- Locks the folding joint of a drone's arm by hand, and frees it by sliding outward.
- Datum: x along the arm from the hinge pin.
- The joint is aluminium, 26 mm across from x = 7.4 to 82. The fixed fork ends at x = 36 and the moving arm goes on from there. Inboard of 7.4 the fork is 29 mm across.
- Locked, it must bridge x = 36; slid out by 30 mm, it must clear it.
- An M4 thumb screw at x = 42 guides it. The screw measures 12.5 mm from under its head to its point, which must stand 9 mm from the axis. The arm has the track: once the screw is eased by four turns, the sleeve turns by 25° and then slides.
- Load: 6 N·m about the pin, toward folding.
- It must not rattle, locked or open, and is worked with wet gloves.
- Outdoors in spray, -20 to 50 °C.
- 400 a year.

Locked, the sleeve reaches from x = 8 to 50, which puts 28 mm on the fork and 14 mm on the arm. Slid out, it starts at x = 38, 2 mm clear of the fork. The 6 N·m becomes about 6 / 0.05 = 120 N at its outer end, which is light work for a nylon wall of 3 mm, or 1.75 mm under the ring's groove.

What matters is the fit. A sintered bore comes out small, so it is skimmed on a lathe to 26.1 mm, +0.1 / 0. It must not be smaller: from 20 down to -20 °C the nylon closes on the aluminium joint by about 26 x 40 x 0.00008 = 0.08 mm, which leaves 0.02 mm of play. A groove at x = 31 holds an O-ring that takes up the remaining play and keeps the open sleeve from sliding.

A 10 mm boss rises to 21.5 mm from the axis, so that the screw's head seats there with its point at 9 mm. It holds a threaded metal insert, because the screw is worked at every set-up. Ten ribs give wet gloves a grip, and the inboard end tapers to the fork's 29 mm.

The part in build123d (millimetres):

```python
"""Lock sleeve."""

import math
from build123d import *

M4_CLEAR = 4.5
INSERT_M4 = (5, 6)
JOINT_D = 26
ROOT_D = 29
SLEEVE_X = 8
LOCK_X = 42
SLEEVE_L, SLEEVE_D, SLEEVE_BORE, SLEEVE_BOSS_R, SLEEVE_RIBS = 42, 32, JOINT_D + 0.1, 21.5, 10
RING_X = 31
RING_GROOVE = (1.25, 2.1)


def corners(outside, inside=None):
    """The closed half section of a turned piece, with its chamfers cut."""
    ring = [*outside, *reversed(inside or [(0, outside[0][1]), (0, outside[-1][1])])]
    points = []
    for before, (r, z, *cut), after in zip([ring[-1], *ring], ring, [*ring[1:], ring[0]]):
        for other in (before, after) if cut else (None,):
            share = cut[0] / math.dist(other[:2], (r, z)) if cut else 0
            points.append((r + (other[0] - r) * share, z + (other[1] - z) * share) if cut else (r, z))
    return points


def outline(points, on=Plane.XY, radius=0, inset=0):
    with BuildSketch(on if isinstance(on, Plane) else Plane.XY.offset(on)) as sketch:
        Polygon(*points, align=None)
        if inset:
            offset(amount=-inset, kind=Kind.INTERSECTION)
        if radius:
            fillet(sketch.vertices(), radius)
    return sketch.sketch


def half_section(outside, inside=None, axis="Z"):
    return outline(corners(outside, inside), Plane.XZ if axis == "Z" else Plane((0, 0, 0), (0, 1, 0), (0, 0, -1)))


def discs(d, on=0, at=((0, 0),), bore=0):
    with BuildSketch(on if isinstance(on, Plane) else Plane.XY.offset(on)) as sketch:
        with Locations(*at):
            Circle(d / 2)
            if bore:
                Circle(bore / 2, mode=Mode.SUBTRACT)
    return sketch.sketch


def across(x):
    """A plane square to x, on which a sketch reads (y, z)."""
    return Plane.YZ.offset(x)


CUT = Mode.SUBTRACT

bore, end = SLEEVE_BORE / 2, SLEEVE_X + SLEEVE_L
with BuildPart() as sleeve:
    revolve(half_section([(ROOT_D / 2, SLEEVE_X), (SLEEVE_D / 2, SLEEVE_X + 4), (SLEEVE_D / 2, end - 2), (SLEEVE_D / 2 - 1, end)], [(bore, SLEEVE_X, 0.5), (bore, end, 0.5)], "X"), Axis.X)
    with BuildSketch(across(SLEEVE_X + 6)):
        with PolarLocations(SLEEVE_D / 2 - 0.5, SLEEVE_RIBS):
            Circle(1.7)
    extrude(amount=SLEEVE_L - 14)
    extrude(discs(10, SLEEVE_BOSS_R, [(LOCK_X, 0)]), bore + 1 - SLEEVE_BOSS_R)
    extrude(discs(INSERT_M4[0], SLEEVE_BOSS_R, [(LOCK_X, 0)]), -INSERT_M4[1], mode=CUT)
    extrude(discs(M4_CLEAR, 0, [(LOCK_X, 0)]), SLEEVE_BOSS_R, mode=CUT)
    extrude(discs(JOINT_D + 2 * RING_GROOVE[0], across(RING_X)), RING_GROOVE[1] / 2, both=True, mode=CUT)

result = sleeve.part
```
